- Closes the rear of a robot's base and carries its connectors and encoder battery.
- Datum: the panel's centre; x left, y up. The opening behind is 162 × 104 mm.
- The base has six M5 threads at x −78, 0, 78 and y ±62.
- Battery box at (−43, 0): body 73 mm square, four M4 screws on 56 × 84 mm.
- Two heavy-duty sockets at (43, ±26): bodies 59 × 34 mm, four M4 screws each on 83 × 32 mm.
- An M5 earth terminal sits on the inside, near the sockets.
- All fittings mount from outside, with no access behind once the harness is in.
- Plugs are pushed home by hand, about 100 N. Dust and spatter.
- 3,000 a year.

No access behind means no nuts, so the panel itself has to hold threads. That sets the thickness: 4.76 mm gives an M4 nearly seven turns, where a 3 mm sheet gives about four. It is also far stiffer than a hand on a plug needs.

S235 sheet is laser-cut with all windows and holes in one pass. Twelve M4 threads and one M5 are then tapped, and the panel is tumbled and painted black. The threads are plugged for painting, and a 14 mm spot round the earth thread is masked on the inside: the earth terminal must lie on bare steel.

The outline is 180 × 140 mm with 6 mm corners, so it laps the opening by 9 mm at the sides and 18 mm above and below. Six 5.5 mm holes take the base's screws. The windows are 74 mm square and 60 × 35 mm, half a millimetre clear of each body all round. The earth thread sits at (19, 0), in the 17 mm web between the two sockets, where its lead is short and clear of both.

CAD program (build123d, mm):

```python
"""Connector panel."""

import math
from collections import namedtuple
from build123d import *

FRONT, LEFT, UP = Vector(1, 0, 0), Vector(0, 1, 0), Vector(0, 0, 1)
BACK = -FRONT
DOWN = -UP
CUT = Mode.SUBTRACT
Holes = namedtuple("Holes", "kind points out d depth")  # kind: drill, flat, pocket, bore (H7, with lead-in), ream, tap, or either of these through
Blank = namedtuple("Blank", "rim windows holes")  # flat piece: corners or a diameter, lists of corners, rows of x, y, d


def spot(point, out=UP, turn=0):
    """The plane at a point that faces out, turned about the positive axis of that direction."""
    axis = Vector(*(abs(v) for v in out))
    start = LEFT if axis.X else UP if axis.Y else FRONT
    return Plane(Vector(point), start.rotate(Axis((0, 0, 0), axis), turn), out)


def oblong(x0, x1, y0, y1, radius=0):
    return [(x, y, radius) if radius else (x, y) for x, y in ((x0, y0), (x1, y0), (x1, y1), (x0, y1))]


def grid(centre, pitch):
    return [(centre[0] + u * pitch[0] / 2, centre[1] + v * pitch[1] / 2) for u in (-1, 1) for v in (-1, 1)]


def window(centre, size, radius):
    return oblong(centre[0] - size[0] / 2, centre[0] + size[0] / 2, centre[1] - size[1] / 2, centre[1] + size[1] / 2, radius)


PITCH = {3: 0.5, 4: 0.7, 5: 0.8, 6: 1, 8: 1.25, 10: 1.5, 12: 1.75}
CLEAR = {3: 3.4, 4: 4.5, 5: 5.5, 6: 6.6, 8: 9, 10: 11, 12: 13.5}
LEAD_IN = 0.5
PLATE = 4.76
BOX_X = -150
PANEL_W = 180
PANEL_H = 140
PANEL_Z = 90
SOCKETS_AT = [(43, 26), (43, -26)]
SOCKET_CUT = (60, 35)
SOCKET_PITCH = (83, 32)
BATTERY_AT = (-43, 0)
BATTERY_CUT = (74, 74)
BATTERY_PITCH = (56, 84)
PANEL_TAPS = Holes("tap", [Vector(BOX_X, y, PANEL_Z + z) for y in (-78, 0, 78) for z in (-62, 62)], BACK, 5, 11)
PANEL = Blank(window((0, 0), (PANEL_W, PANEL_H), 6), [window(BATTERY_AT, BATTERY_CUT, 2), *(window(at, SOCKET_CUT, 2) for at in SOCKETS_AT)],
              [(p.Y, p.Z - PANEL_Z, CLEAR[5]) for p in PANEL_TAPS.points])
FITTING_TAPS = Holes("tap through", [Vector(p) for at, pitch in ((BATTERY_AT, BATTERY_PITCH), *((at, SOCKET_PITCH) for at in SOCKETS_AT)) for p in grid(at, pitch)], DOWN, 4, PLATE)
PANEL_EARTH_TAP = Holes("tap through", [Vector(SOCKETS_AT[0][0] - 24, 0, PLATE)], UP, 5, PLATE)


def outline(corners, on=Plane.XY):
    """A sketch of a polygon; a third number rounds that corner."""
    runs = []
    for before, here, after in zip(corners[-1:] + corners, corners, corners[1:] + corners[:1]):
        corner = Vector(here[:2])
        a, b = ((Vector(p[:2]) - corner).normalized() for p in (before, after))
        half, r = math.radians(a.get_angle(b)) / 2, sum(here[2:])
        runs.append([corner + a * r / math.tan(half), corner + (a + b).normalized() * (r / math.sin(half) - r), corner + b * r / math.tan(half)] if r else [corner])
    with BuildSketch(on) as sketch:
        with BuildLine():
            for here, after in zip(runs, runs[1:] + runs[:1]):
                if len(here) == 3:
                    ThreePointArc(*here)
                Line(here[-1], after[0])
        make_face()
    return sketch.sketch


def revolved(corners, on=Plane.XY, mode=Mode.ADD):
    """Revolves corners (radius, height, rounding) about the plane's normal."""
    revolve(outline(corners, Plane(on.origin, on.x_dir, -on.y_dir)), Axis(on.origin, on.z_dir), mode=mode)


def tap_drill(d):
    return round(d - PITCH[d] + 0.01, 1)


def drilled(*patterns):
    """Cuts patterns of holes and bores. A blind thread has its tap drill under it."""
    cutters = []
    for kind, points, out, d, depth in patterns:
        section = [(0, 0), (d / 2, 0), (d / 2, -depth), (0, -depth)]
        if kind == "tap":
            r, deep = tap_drill(d) / 2, depth + 2 * PITCH[d]
            section[3:] = [(r, -depth), (r, -deep), (0, -deep - r * math.tan(math.radians(20)))]
        if kind == "bore":
            section[1:2] = [(d / 2 + LEAD_IN, 0), (d / 2, -LEAD_IN)]
        with BuildPart() as hole:
            revolved(section)
        cutters += [spot(p, out, 10) * hole.solid() for p in points]
    add(cutters, mode=CUT)


def cut_out(blank, thickness):
    with BuildSketch() as flat:
        add(outline(blank.rim)) if isinstance(blank.rim, list) else Circle(blank.rim / 2)
        for corners in blank.windows:
            add(outline(corners), mode=CUT)
        for x, y, d in blank.holes:
            with Locations((x, y)):
                Circle(d / 2, mode=CUT)
    extrude(flat.sketch, thickness, UP)


def flat_piece(blank, thickness, *holes):
    with BuildPart() as plate:
        cut_out(blank, thickness)
        for pattern in holes:
            drilled(pattern)
    return plate.part


result = flat_piece(PANEL, PLATE, FITTING_TAPS, PANEL_EARTH_TAP)
```
